A bench robot's cross beam rests on two columns; this is the right one. Datum: its inner front corner at deck level, x outward, y rearward, z up, mm.

- Deck: M8 screws stand 13 high at x 17, y 18, 57, 114, 129. Pins stand 7 high at x 7.5: 5 mm round at y 37.5, 5 mm diamond at y 121.5.
- Beam underside at z 344: M8 screws reach 19 down at x 17, y 57, 72, 114, 129; one 5 mm dowel at (7.5, 64.5).
- Eight leads, up to 6.5 thick, enter from the inner side at the foot and leave through the beam at x 2–21, y 80–106.
- A 1.5 sheet covers the front and inner faces, its outside at x 0 and y 0. M4 screws: front (x 16, z 75 and 333), side (y 35, z 333; y 132, z 180).
- The beam's front cover reaches back to y 3 at z 343 and slides off forward.
- Room: x to 31, y to 146.
- Load at the top, sideways: 75 N with little sway; 700 N in a crash.
- 300 a year.

Sideways sway decides this part, because the column is thin in that direction. I mill it from solid 6061 and fill the room behind the cover sheet: 28.5 × 143.5 mm. With both ends bolted flat, 75 N moves the top by 75 × 344³ / (12 × 69,000 × 249,000) = 0.015 mm. A crash gives 700 × 172 / 16,700 = 7 MPa.

The leads need a way up, so a channel 26 mm wide is cut from the inner face, open along its whole height. It leaves 8.5 mm of outer wall, and 4 mm beside the nearest M8 threads.

Those threads are cut straight into the aluminium, 17 mm deep at the foot and 21 mm at the top, so the screws cannot bottom. The foot's pin holes are an easy fit and the top one holds its dowel tight.

The top front edge is bevelled, so that the beam's cover can slide off over it.

CAD program (CadQuery, mm):

```python
"""Right upright."""

import cadquery as cq

PITCH = {3: 0.5, 4: 0.7, 5: 0.8, 6: 1.0, 8: 1.25}
LEAD_IN, TIGHT, EASY = 0.4, -0.02, 0.02  # under- and oversize reamers for bought dowels and bearings
COVER_T = 1.5
UPRIGHT_W = 30
UPRIGHT_D = 145
UPRIGHT_H = 344
CHANNEL_X, CHANNEL_Y = 21.5, (80, 106)
UPRIGHT_TOP_BOLTS, UPRIGHT_FOOT_BOLTS = [(17, y) for y in (57, 72, 114, 129)], [(17, y) for y in (18, 57, 114, 129)]
UPRIGHT_DOWELS = [(7.5, 64.5)]
UPRIGHT_FOOT_DOWELS = [(7.5, y) for y in (37.5, 121.5)]
UPRIGHT_FRONT_SCREWS, UPRIGHT_SIDE_SCREWS = [(16, 0, z) for z in (75, 333)], [(0, 35, 333), (0, 132, 180)]

# Workplanes on the drilled faces, normals outward
TOP = cq.Workplane("XY", origin=(0, 0, UPRIGHT_H))
FOOT = cq.Workplane("YX")  # local points are (y, x)
FRONT = cq.Workplane("XZ", origin=(0, COVER_T, 0))
LEFT = cq.Workplane("ZY", origin=(COVER_T, 0, 0))  # local points are (z, y)


def tapped(body, face, points, m, depth):
    """Blind threads; the drill goes three pitches deeper."""
    return (
        body.copyWorkplane(face)
        .pushPoints(points)
        .hole(m, depth)
        .pushPoints(points)
        .hole(m - PITCH[m], depth + 3 * PITCH[m])
    )


def reamed(body, face, points, d, depth):
    return body.copyWorkplane(face).pushPoints(points).cskHole(d, d + 2 * LEAD_IN, 90, depth)


post = (
    cq.Workplane("XY")
    .polyline([
        (COVER_T + 2, COVER_T),
        (UPRIGHT_W, COVER_T),
        (UPRIGHT_W, UPRIGHT_D),
        (COVER_T, UPRIGHT_D),
        (COVER_T, COVER_T + 2),
    ])
    .close()
    .extrude(UPRIGHT_H)
)

# cable channel
channel = (
    cq.Workplane("XY")
    .box(CHANNEL_X, CHANNEL_Y[1] - CHANNEL_Y[0], UPRIGHT_H, centered=False)
    .translate((0, CHANNEL_Y[0], 0))
)
post = post.cut(channel)

# the beam's front cover slides off over this
slope = (
    cq.Workplane("YZ")
    .polyline([(0, UPRIGHT_H - 6), (6, UPRIGHT_H), (0, UPRIGHT_H)])
    .close()
    .extrude(UPRIGHT_W)
)
post = post.cut(slope)

post = tapped(post, TOP, UPRIGHT_TOP_BOLTS, 8, 21)
post = reamed(post, TOP, UPRIGHT_DOWELS, 5 + TIGHT, 12)
post = tapped(post, FOOT, [(y, x) for x, y in UPRIGHT_FOOT_BOLTS], 8, 17)
post = reamed(post, FOOT, [(y, x) for x, y in UPRIGHT_FOOT_DOWELS], 5 + EASY, 8)
post = tapped(post, FRONT, [(x, z) for x, y, z in UPRIGHT_FRONT_SCREWS], 4, 9)
post = tapped(post, LEFT, [(z, y) for x, y, z in UPRIGHT_SIDE_SCREWS], 4, 9)

result = post
```
